Two stacks of sheet steel, each 38 mm long, carry the magnets of a servo motor's rotor, and this is the last layer of each stack: 20,000 a year. About the shaft's axis it presses on to a 26.04 seat with a 4 mm keyway whose floor lies at radius 11.3, and carries eight magnets of 39° arc and 18.5 inner radius, glued on; the two stacks are to be alike, yet their magnets must stand 7.5° apart on the one keyway. The layer below is 0.5 thick with four 2.6 mm square half-sheared bosses at radius 15.75, on the diagonals less 3.75°, the next stack in the die must come away free, the field in the iron is nearly steady, and the speed reaches 6,000 rpm.

With a nearly steady field, thin sheet would gain little here. M400-50A of 0.5 mm halves the strokes that 0.25 mm sheet would take, and it is stamped in the same die as the layers below.

The four bosses below enter square holes that go right through. Having no bosses itself, this layer ends the stack and lets go of the next one.

The ring is 37 mm outside and 26 in the bore. Eight ribs stand out 0.9 mm between the magnets. The gap there is 6°, or 1.9 mm, and the ribs are 1.8 wide, so they space the magnets while the glue sets.

A tab 3.9 mm wide enters the keyway and stops 0.3 mm short of its floor. The magnets' places lie 3.75° off the tab. Turn one stack over and they lie 3.75° to the other side, which gives the 7.5° with a single die.

The part in OpenSCAD (millimetres):

```openscad
// Rotor end lamination.

$fn = 192;

CORE_SEAT_D = 26;
KEY_W = 4;              // keyway that clocks and drives the rotor iron
KEY_FLOOR = 11.3;
KEY_PLAY = 0.1;
LOCK_W = 2.6;           // square half-sheared interlocks, by which the die stacks the layers
POLES = 8;
CORE_D = 37;
ROTOR_SHEET = 0.5;
SKEW = 7.5;             // between the rows: half a cogging period

module rounded_rectangle(size, r) {
    offset(r = r)
        square([size.x - 2 * r, size.y - 2 * r], center = true);
}

// The poles lie half the skew off the tab, so the second stack is the first one turned over.
module rotor_section() {
    difference() {
        union() {
            circle(d = CORE_D);
            for (i = [0 : POLES - 1])       // ribs that space the magnets
                rotate(180 / POLES - SKEW / 2 + i * 360 / POLES)
                    translate([CORE_D / 2, 0])
                        rounded_rectangle([1.8, 1.8], 0.3);
        }
        circle(d = CORE_SEAT_D);
    }
    translate([KEY_FLOOR + 0.3 + 3 / 2, 0])
        rounded_rectangle([3, KEY_W - KEY_PLAY], 0.3);
}

module rotor_locks() {
    for (a = [45 : 90 : 315])
        rotate(a - SKEW / 2)
            translate([(CORE_D + CORE_SEAT_D) / 4, 0])
                square(LOCK_W, center = true);
}

linear_extrude(height = ROTOR_SHEET)
    difference() {
        rotor_section();
        rotor_locks();
    }
```
